Through the hollow motor shaft of each small robot joint runs a tube that guides four wires and brings the output's angle to an encoder. Heights count from its lower end, which is pressed 7 mm deep into a hub bored 8.96 mm. A rubber seal lip for a 9 mm shaft spins round it at up to 3,950 rpm between 34 and 37 mm, in grease; a 9 mm ball bearing sits at 94.7 to 97.7 mm; an encoder ring follows up to 102.5 mm, with an M2 set screw at 100.9 mm. The passage around it is 10 mm wide. A plug 5.6 mm over its corners must pass the bore, after a nylon bush with 0.5 mm walls is pushed into the top. For service the tube slides out through seal and bearing. Yearly need: 4,500.

The 9 mm outside is given by seal and bearing, and the plug sets the bore. A 0.7 mm wall leaves 7.6 mm, and about 6.6 mm inside the bush, 1 mm more than the plug needs.

The seal's lip rubs at π × 9 mm × 66 turns a second = 1.9 m/s, always on the same track. I therefore use precision tube of stainless 304, face it to 103.7 mm, grind it to 8.95 mm, chrome it and grind it again to 8.99 mm, which leaves 0.02 mm of chrome. That size slides through a 9 mm bearing, yet presses into the hub with 0.03 mm of interference.

Both ends have a 0.3 mm chamfer. It narrows the top, which goes in through the seal, only to 8.4 mm; a lip for a 9 mm shaft wants about 7.5 mm, less than the bore. So a smooth tapered plug in the bore leads the top through the lip, and is then pulled out. At the top, a flat 0.2 mm deep and 4.5 mm long takes the set screw. It stops the ring turning and keeps the screw's burr below the round surface, so the tube still draws out. About 0.5 mm of wall remains there.

The flat's lower end is a polished ramp of 15 degrees, 0.7 mm long, because a square step 0.2 mm high would nick the seal's lip whenever the tube is put in. The ramp ends at 98.5 mm, still 0.8 mm above the bearing.

The model, in build123d:

```python
"""Wrist wire tube."""

from build123d import *

WRIST_2_OFFSET = 102.5
GEAR_PLAY = 0.01
DIE_CAST = "aluminium A380"
TUBE_LEAD = 0.3
RING_HUB = 2.6
TUBE_FLAT = 0.2
TUBE_FLAT_L = 4.5
TUBE_RAMP_L = 0.75  # over the flat's depth: 15 degrees
TIE_Z = 1.5


class SmallKit:
    """Shaft end, brake, encoders, wire tube and board of the wrist modules; heights are above the rear plate"""
    name = "Small"
    shaft_d, shaft_bore, shaft_end, cam_bore, seal_d, seal_w = 15, 10, 10.7, 13, 21, 3
    tube_d, tube_wall, tube_seal_d, steady, steady_d, steady_w = 9, 0.7, 13, "679", 14, 3
    hub_d, hub_t, sleeve_d, sleeve_l, hub_pcd, hub_m, hub_screw_l, hub_sunk = 26, 2, 12, 7, 19, 2.5, 6, 4.5
    encoder_d, encoder_w, reader_l, reader_w, reader_angle, bridge_w = 23, 2.2, 5, 10, 180, 18
    foot_r, foot_t, small_m, small_l = 27, 2.5, 2, 6  # of read head and bridge
    star_d, star_root, star_t, star_bore, disc_d, disc_t, disc_flat, nut_flats, nut_t, tab_w = 30, 25.4, 1.5, 14, 24, 0.8, 6.2, 17, 2, 3
    solenoid, solenoid_pitch, stroke, pin_d, stem_d, stem_l = (15, 8, 10), 8, 2.5, 4, 2.5, 3
    pin_spring = (0.5, 1)  # N with the pin fallen and drawn back; 0.3 throws it in between two teeth at full speed
    hot_pull = (0.8, 2)  # N of the hot coil: pulling the fallen pin, and holding it back
    guide_l, bracket_w, bracket_pitch, bracket_m, bracket_l = 5, 16, 10, 2.5, 16
    board_d, board_flat, board_back, board_hole = 68, 31.5, 25.5, 14
    standoff_angles, standoff_r, standoff_l, stud_l = (35, 157, 214, 325), 23, 17, 4
    leads_r, leads_slot, phase_wire, phase_pitch, power_wire = 21, (9, 5), 1.4, 1.7, 1.7
    # The onward wires: their tie (x, y, the way they run, the span of its slots), and the corners of their slack loop from there to the axis (x, y, height over the board)
    tie, loop = (14, 19, 270, 5.2), ((14, 25.5, TIE_Z), (-2, 29, 6), (0, 0, 8))
    # The mouths of the board's sockets: x, y, height over the board, pitch, and the way they face
    power_in, power_on, power_fused = (28, -3.9, 3.5, 3.5, 0), (10.8, -6, 3.5, 3.5, 90), (16.5, 4.5, 3, 2.54, 90)
    can_in, can_on = (28, 3.9, 2.2, 1.25, 0), (-8, 8.5, 2.2, 1.25, 0)
    motor_plug, brake_plug, encoder_plug = (-14.5, 19.5, 2.5, 3, 180), (-9, -28.5, 3, 2, 270), (-22, 0, 1.5, 1, 180)
    sensor_plug, sensor_riser = (-9.5, 29.3, 1.5, 1, 180), -22


class Wrist:
    """J5. A module's origin is where its axis (z, toward the cap) meets that of its side port (x)."""
    name, shell, kit, alloy = "Wrist", "Wrist", SmallKit, DIE_CAST
    harness, onward_wire, lift = "Wrist", SmallKit.power_wire, 0  # the wires through its shaft; how far its board is raised
    barrel_d, neck_d, wall, blend_r = 82, 80, 3.2, 2.5
    port_x, top_z, rim_z, band_w = 46.5, 58, 33, 8
    out = WRIST_2_OFFSET - port_x  # down to the face of the next port
    crease, swoop = 1, 14
    cap_wall, cap_edge, bead, bead_h, ribbed = 2.2, 2.5, 1.3, 3.5, False
    post_angles, post_r, post_m, post_l, recess_d = (60, 180, 300), 33, 3, 25, 8
    flange_d, flange_t, sunk, proud, locating_z = 75, 5, 4.5, 2, 2.2
    coupling_pcd, coupling_m, coupling_l, keyhole_d = 65, 3, 10, 7
    rib, hub_ring_r, mid_ring_r, pocket_r = 3, 15, 27, 1.4
    ledge_bore, ledge_t, mount_pcd, mount_m, mount_l, mount_n = 61, 6, 66, 3, 16, 8
    foot_d, foot_h, ledge_dowel_l, roller_d, collar_bore = 71.5, 10, 12, 3.5, 48
    bearing_t, inner_d, inner_h, pilot_d, flange_pcd, flange_m, flange_l = 7, 50, 10, 26, 36, 4, 12
    gear, spline_d, spline_w, cup_l, spline_pcd, spline_m, spline_l, spline_n = 17, 60, 6.5, 21.4, 54, 3, 12, 16
    boss_d, boss_t, boss_pilot, boss_pcd, boss_m, boss_l, boss_n, dowel_d = 27, 4, 12, 19, 5, 10, 6, 3
    spring, spring_n, spring_set = (23.7, 14.3, 0.4, 0.9), 1, 0.35  # 80 N: the star slips at 0.55 N m, 55 at the joint
    case_d, web_recess, web_t, case_l, cord = 65, 2.5, 9.5, 35, 1
    stator_d, stack, winding, gap_d, rotor_bore, stator_rim = 50, 14, 4, 35, 26, 1.6
    ball, ball_d, ball_w, ball_grip, wave_gap = "6802", 24, 5, 0.01, 1
    wave_turns, wave_t, wave_free, wave_load = 3, 0.25, 1.9, 115
    plate_d, plate_t, plate_pcd, plate_m, plate_l, plate_n = 73, 4.5, 57.5, 3, 10, 4


TUBE_PROUD = 1.2


def z_nose(m): return m.sunk + m.band_w


def z_bearing(m): return z_nose(m) - m.proud


def z_inner(m): return z_bearing(m) - 0.5


def z_cup(m): return z_inner(m) + m.inner_h


def z_spline(m): return z_cup(m) + m.cup_l


def z_web(m): return z_spline(m) + m.spline_w


def z_plate(m): return z_web(m) + m.case_l


def z_deck(m): return z_plate(m) + m.plate_t


def tube_length(m): return z_deck(m) + m.kit.standoff_l + RING_HUB + TUBE_PROUD - m.kit.hub_sunk


def broken(corners):
    """An outline of (r, z) from corners (r, z) and chamfered corners (r, z, chamfer)."""
    points = []
    for before, (r, z, *size), after in zip([corners[-1], *corners], corners, [*corners[1:], corners[0]]):
        here = Vector(r, z)
        points += [tuple(here + (Vector(*p[:2]) - here).normalized() * size[0])[:2] for p in (before, after)] if size else [(r, z)]
    return points


def half_section(corners):
    """The sketch that a round piece is revolved from."""
    with BuildSketch(Plane.XZ) as sketch:
        with BuildLine():
            Polyline(*broken(corners), close=True)
        make_face()
    return sketch.sketch


m = Wrist

r, bore, length = (m.kit.tube_d - GEAR_PLAY) / 2, m.kit.tube_d / 2 - m.kit.tube_wall, tube_length(m)
with BuildPart() as part:
    revolve(half_section([(bore, 0), (r, 0, TUBE_LEAD), (r, length, TUBE_LEAD), (bore, length)]), Axis.Z)
    # The set screw's flat; the seal's lip climbs the polished ramp at its lower end
    edge, low = m.kit.tube_d / 2, length - TUBE_FLAT_L
    extrude(half_section([(edge - TUBE_FLAT, length), (edge - TUBE_FLAT, low), (edge, low - TUBE_RAMP_L), (edge, length)]), amount=edge, both=True, mode=Mode.SUBTRACT)

result = part.part
```
